Two of these carry the release handle of a transceiver, one on each side of its nose, so we need 100,000 a year. Measure outward from the nose's side face, in millimetres.

- Inward: the nose is cast zinc with a blind hole 1.25 in diameter and 2.5 deep.
- 0.075 to 0.575: a sheet slider with a slot 1.7 wide, which moves 2.08 along the nose.
- 0.65 to 1.15: the handle's leg, with a 1.7 hole. It turns through 80°.

Both sheets must move freely and must not come off. The handle pulls with 15 N on each pin, square to its axis, and with 39 N if it is forced against its stop. Nothing may stand out more than 3.9 from the nose, because of the next port. The pin is fitted last, from outside, and is never removed.

The pin has three diameters that grow toward the outside, which suits cold heading in two blows from 304 wire.

The shank is 1.35 by 2.2 long, knurled and pressed into the 1.25 hole. A 1.6 shoulder stops it at the nose, so the press depth needs no gauge. The 1.6 part is 1.225 long and leaves 0.075 beside the leg. In the 1.7 slot and hole it has 0.1 of play.

The head is 2.3 in diameter, 0.3 larger all round than the hole, and ends 2.475 from the nose.

The leg pulls 0.9 from the nose's face, so at 39 N the shank sees 39 × 0.9 / 0.24 = 146 MPa, which is below this steel's yield of about 200 MPa. Both ends are rounded to 0.2, which also leads the shank into its hole.

CAD program (FreeCAD, mm):

```python
"""Pivot pin. Its knurled shank is pressed into the nose up to the shoulder, at z = 0."""

import FreeCAD as App
import Part
from FreeCAD import Vector

WIDTH = 18.35
SIDE = WIDTH / 2
NOSE_SIDE = 8.6
SHEET = 0.5
GAP = 0.075
PIVOT_HEAD, PIVOT_REACH = 2.3, 22.15 / 2
PIVOT_D = 1.6
SHANK_D = 1.35
SHANK_L = 2.2
BAIL_SIDE = SIDE + GAP + SHEET
HEAD_START = BAIL_SIDE + GAP - NOSE_SIDE
HEAD_END = PIVOT_REACH - NOSE_SIDE
CORNER = 0.2

shank = Part.makeCylinder(SHANK_D / 2, SHANK_L, Vector(0, 0, -SHANK_L))
pivot = Part.makeCylinder(PIVOT_D / 2, HEAD_START)
head = Part.makeCylinder(PIVOT_HEAD / 2, HEAD_END - HEAD_START, Vector(0, 0, HEAD_START))
pin = shank.fuse(pivot).fuse(head).removeSplitter()

end_edges = [
    e
    for e in pin.Edges
    if abs(e.CenterOfMass.z + SHANK_L) < 1e-4 or abs(e.CenterOfMass.z - HEAD_END) < 1e-4
]
result = pin.makeFillet(CORNER, end_edges)
Part.show(result)
```
